Design the cross member that steadies the moving ends of three vacuum bottles in a 12 kV switch, 1,000 a year, working in dry SF6 at −25 to +40 °C. It spans two 12 mm frame cheeks whose inner faces are 336 mm apart, entering a 25 mm hole in each, and carries three 5 mm thick stays on a vertical face 15 mm from the holes' axis; each stay has two 9 mm holes 32 mm apart, level with that axis and centred at −135, 0 and +135 mm from the middle, and two 3 mm phase barriers at ±67.5 mm are cut to fit round it. The 50 kA peak of a 20 kA fault pushes a bottle sideways with 0.87 × 0.2 × 50² / 135 = 3.2 N/mm, or 490 N over 153 mm, acting 60 mm below that axis, and neighbouring phases need 40 mm of gas or surface between them.

The rail crosses all three phases, so it has to insulate along its whole length. I saw it from G10 glass laminate, 30 mm square, and cut a round 24.9 mm tenon 12 mm long on each end. The shoulders, 336 mm apart, set the distance between the cheeks.

Each stay is held by two M8 threads cut straight into the laminate. Threads in laminate are weaker than in metal, so they run 21 mm deep, more than two and a half diameters. With the drill's run-out the hole is about 27 mm deep, which leaves 3 mm behind it in a 30 mm section.

That section is ample for the fault. Even if one stay took all of it, that is 490 N × 60 mm = 29 N·m. Across a bolt hole the section modulus is about 4,400 mm³, so the stress is about 7 MPa. The long edges are rounded to 3 mm.

CAD program (CadQuery, mm):

```python
"""Stay rail."""

import cadquery as cq

SIDES = (-1, 1)
COARSE = {3: 0.5, 4: 0.7, 5: 0.8, 6: 1, 8: 1.25, 10: 1.5, 12: 1.75, 14: 2}
PITCH = 135
POLES = (-PITCH, 0, PITCH)
CHEEK_Y = 168
CHEEK_T = 12
TENON_D = 25
RAIL = 30
STAY_HOLES = 16
STAY_TAP = 21


def turned(*profile):
    """A round piece from its (radius, z) outline."""
    return cq.Workplane("XZ").polyline(profile).close().revolve(360, (0, 0, 0), (0, 1, 0))


def tapped(d, depth):
    """A blind thread, down from z = 0, with its core hole three pitches deeper."""
    pitch = COARSE[d]
    core, floor = (d - pitch) / 2, -depth - 3 * pitch
    return turned((0, 0), (d / 2, 0), (d / 2, -depth), (core, -depth), (core, floor), (0, floor - 0.6 * core))


def tenoned(size):
    return (
        cq.Workplane("XY")
        .box(size, size, 2 * CHEEK_Y)
        .edges("|Z")
        .fillet(3)
        .union(cq.Workplane("XY").cylinder(2 * (CHEEK_Y + CHEEK_T), TENON_D / 2 - 0.05))
    )


rail = tenoned(RAIL)
stay_tap = tapped(8, STAY_TAP).rotate((0, 0, 0), (0, 1, 0), -90)
for y in POLES:
    for s in SIDES:
        rail = rail.cut(stay_tap.translate((-RAIL / 2, 0, y + s * STAY_HOLES)))

result = rail
```
